A small boat's propeller motor sits in a sealed tubular pod. This part joins the motor to the pod's end cap. Measure from the motor's front face, on the shaft axis; the shaft points astern.

- Motor: 27.7 mm can; boss 10 mm across and 2 mm high; two M2.5 threads at 8 mm either side of the axis, for screws 5 mm long with 5 mm heads.
- Pod: bore 30.6 mm round the part. At the motor's face it narrows to 29 mm, and this shoulder must hold part and motor against the propeller's push.
- End cap: its face lies 2 mm astern of the motor's face. Behind that face its bore is 25.2 mm for 9 mm, with a key 4.4 mm wide at the top, between 8.8 and 13.4 mm from the axis.
- An O-ring lies in the cap's open groove, 28.2 mm across at its root; this part must close the groove.
- A bush in the cap lines up the shaft, so the part must be free to shift 0.2 mm sideways.
- Torque: 20 mN m at most, beside a warm motor.
- 60,000 a year.

The part has to stop the motor turning without deciding where its shaft lies. It is therefore a floating disc: 30.2 mm across in the 30.6 mm bore, with a 24.8 mm register in the cap's 25.2 mm bore. Both leave 0.2 mm all round.

The disc is 2 mm thick, which fills the space between motor and cap. Its rim covers the O-ring's groove, and its other side rests 0.6 mm wide on the pod's shoulder, which takes the propeller's push. The register is a ring 2.5 mm high with a gap about 4.7 mm wide, and the cap's key lies in that gap. At 11 mm from the axis, 20 mN m is only about 2 N on the key.

The motor's boss centres itself in a 10.16 mm hole, and the screw heads sit inside the ring. Glass-filled nylon stays stiff beside a warm motor, and one moulding gives disc, ring and holes. A flat on the rim, 14.6 mm from the axis, keeps the gate's mark off the pod and still covers the groove's root.

CAD program (CadQuery, mm):

```python
"""Motor plate. The origin lies on the motor's face, with z astern and y up. The plate floats, so that the cap's bush lines the motor up; the cap's key lies in the register's gap."""

import math
import cadquery as cq

THIN = 2  # small mouldings
RIB = 1.5
DRAFT = 0.75
POD_SEAT_D = 30.6
CAP_KEY_W = 4.4
CAP_BORE = 25.2
REGISTER_H = 2.5
PLATE_FLOAT = 0.2
PLATE_FLAT = 14.6  # from the axis: a flat on the motor plate's rim keeps its gate's vestige off the pod
MOTOR_BOSS = (10, 2)
MOTOR_SCREW_X = 8
SIDES = -1, 1


def tan(degrees):
    return math.tan(math.radians(degrees))


top = THIN + REGISTER_H
outer = CAP_BORE / 2 - PLATE_FLOAT
inner = CAP_BORE / 2 - RIB  # at the height 1, wider toward the top
chamfer = 0.3
gap_x = (CAP_KEY_W + 0.3) / 2  # at the height 1, wider toward the top

gap = (
    cq.Workplane("XZ")
    .polyline(
        [
            (-gap_x, 1),
            (gap_x, 1),
            (gap_x + top * tan(DRAFT), top + 1),
            (-gap_x - top * tan(DRAFT), top + 1),
        ]
    )
    .close()
    .extrude(-CAP_BORE)
)
register = (
    cq.Workplane("XZ")
    .polyline(
        [
            (inner + (THIN - 1) * tan(DRAFT), THIN),
            (outer, THIN),
            (outer - (REGISTER_H - chamfer) * tan(DRAFT), top - chamfer),
            (outer - REGISTER_H * tan(DRAFT) - chamfer, top),
            (inner + (top - 1) * tan(DRAFT), top),
        ]
    )
    .close()
    .revolve(360, (0, 0, 0), (0, 1, 0))
    .cut(gap)
)

flat = (
    cq.Workplane("XZ")
    .workplane(offset=PLATE_FLAT)
    .rect(2 * POD_SEAT_D, 4 * THIN)
    .extrude(POD_SEAT_D)
)
plate = (
    cq.Workplane("XY")
    .circle(POD_SEAT_D / 2 - PLATE_FLOAT)
    .extrude(THIN)
    .cut(flat)
    .union(register)
    .faces("<Z")
    .workplane(origin=(0, 0, 0))
    .hole(MOTOR_BOSS[0] + 2 * 0.08)
    .pushPoints([(side * MOTOR_SCREW_X, 0) for side in SIDES])
    .hole(2 * 1.4)
)

result = plate
```
